Job: carry a cup gripper on a robot's tool changer. Datum: centre of the changer's front face, x outward, z up.

The changer is 71 mm across, with a 16 mm pilot standing 2 mm proud and four M5 threads: two at y = ±20, z = 0 and two at y = 0, z = ±12.

The gripper body starts at x = 14 and is 56 mm wide and 36 mm high. Each side has two M4 threads at x = 34, z = ±8. The +y side also has a 4 mm round hole at x = 27 and a 4 mm slot at x = 47, both at z = −4.5 and 4.5 mm deep, to fix the pitch. A round cover, 38 mm across, goes over each side with two M2 screws at x = 34, z = ±15.5; nothing may stand proud beneath it.

If the hand jams, the wrist can push with 100 N at the jaws, x = 248. Beer splashes it. 400 a year.

A jam puts 100 N × 0.214 m = 21.4 Nm on the gripper's mounting. Four M4 screws close to one axis would hold that by friction alone, so pitch is left to two 4 mm dowels 20 mm apart. Each takes 21.4 / 0.02 = 1,070 N. Over 6 mm of dowel in the ear that is 45 MPa, easy for 6061-T6.

The form is a fork milled from one block, so both ears stay square to the changer face. They are 56.06 mm apart, which lets the body slide in with 0.03 mm a side and keeps the screws from bending them.

The base is 12 mm thick and ends 2 mm short of the gripper. Its M5 heads are therefore sunk 6 mm. The ears are 7 mm thick and rounded at 19 mm radius to match the covers. M4 heads and dowels end below their outer faces. The part is tumbled and anodised.

The model, in build123d:

```python
"""Gripper bracket. The changer's front face is at x = 16 here, so every x is 16 mm more than in the brief."""

from math import hypot
from build123d import *

CLEAR = {2: 2.4, 2.5: 2.9, 3: 3.4, 4: 4.5, 5: 5.5, 6: 6.6, 8: 9}
DOWEL_PRESS = 0.01
CHANGER_R = 35.5
CHANGER_X = (3, 16)
BRACKET_X = 28
TILT_X = 50
EAR_R = 19
EAR_Y = 35
BRACKET_SCREWS, TILT_SCREW_Z, DISC_SCREW_Z, PILOT_R = (20, 20), 8, 15.5, 8
FORK_PLAY = 0.03
FORK_DOWEL = (4, 10)
FORK_DOWELS_X = (43, 63)
FORK_DOWELS_Z = -4.5
CASE_OUTLINE = [(30, 28, 5), (100, 28, 60), (122, 32, 30), (150, 26, 40), (173, 11, 10)]  # x, half width, corner radius
CASE_W = CASE_OUTLINE[0][1]
DOWN = (Align.CENTER, Align.CENTER, Align.MAX)
ACROSS = Location(Plane((0, 0, 0), x_dir=(0, 0, 1), z_dir=(1, 0, 0)))  # turns z onto x
FLIP = Rot(180, 0, 0)


def drill(places, d, depth):
    with Locations(*places):
        Cylinder(d / 2, depth, align=DOWN, mode=Mode.SUBTRACT)


def counterbore(seats, d, depth, head_d, head_room):
    """A clearance hole under each screw seat, and room for the head over it."""
    drill(seats, CLEAR[d], depth)
    drill([seat * FLIP for seat in seats], head_d, head_room)


def bracket_screw_places(x):
    return [Pos(x, y * BRACKET_SCREWS[0] / 2, z * BRACKET_SCREWS[1] / 2) * ACROSS for y, z in ((-2, 0), (2, 0), (0, -1.2), (0, 1.2))]


def ear_places(y, z):
    """Two screws on each ear, heads outward."""
    return [side * Pos(TILT_X, y, way * z) * Rot(-90, 0, 0) for side in (Location(), FLIP) for way in (1, -1)]


def fork_dowel_places(y):
    """Two dowels under one tilt cover set the gripper's pitch: the first in a round hole of the case, the second in a slot."""
    return [Pos(x, y, FORK_DOWELS_Z) * Rot(-90, 0, 0) for x in FORK_DOWELS_X]


def bracket_plate():
    with BuildSketch(Plane.YZ.offset(CHANGER_X[1]), mode=Mode.PRIVATE) as plate:
        Circle(CHANGER_R)
        Rectangle(2 * EAR_Y + 2, 2 * EAR_R)
        fillet([v for v in plate.vertices() if abs(hypot(v.X, v.Y) - CHANGER_R) < 0.01], 7)
        Rectangle(2 * EAR_Y, 4 * CHANGER_R, mode=Mode.INTERSECT)
    return plate.sketch


with BuildPart() as bracket:
    extrude(bracket_plate(), BRACKET_X - CHANGER_X[1])
    with BuildSketch(Plane.XZ.offset(CASE_W + FORK_PLAY), Plane.XZ.offset(-EAR_Y)):
        with Locations((TILT_X, 0)):
            Circle(EAR_R)
            Rectangle(TILT_X - BRACKET_X, 2 * EAR_R, align=(Align.MAX, Align.CENTER))
    extrude(amount=EAR_Y - CASE_W - FORK_PLAY)
    drill(fork_dowel_places(EAR_Y), FORK_DOWEL[0] - 2 * DOWEL_PRESS, EAR_Y - CASE_W)
    counterbore(bracket_screw_places(BRACKET_X - 6), 5, 6, 9.5, 6)
    drill([Pos(CHANGER_X[1] + 2.5, 0, 0) * ACROSS], 2 * PILOT_R, 2.5)
    counterbore(ear_places(EAR_Y - 4.2, TILT_SCREW_Z), 4, 3, 8, 5)
    drill(ear_places(EAR_Y, DISC_SCREW_Z), 2, EAR_Y - CASE_W)

result = bracket.part
```
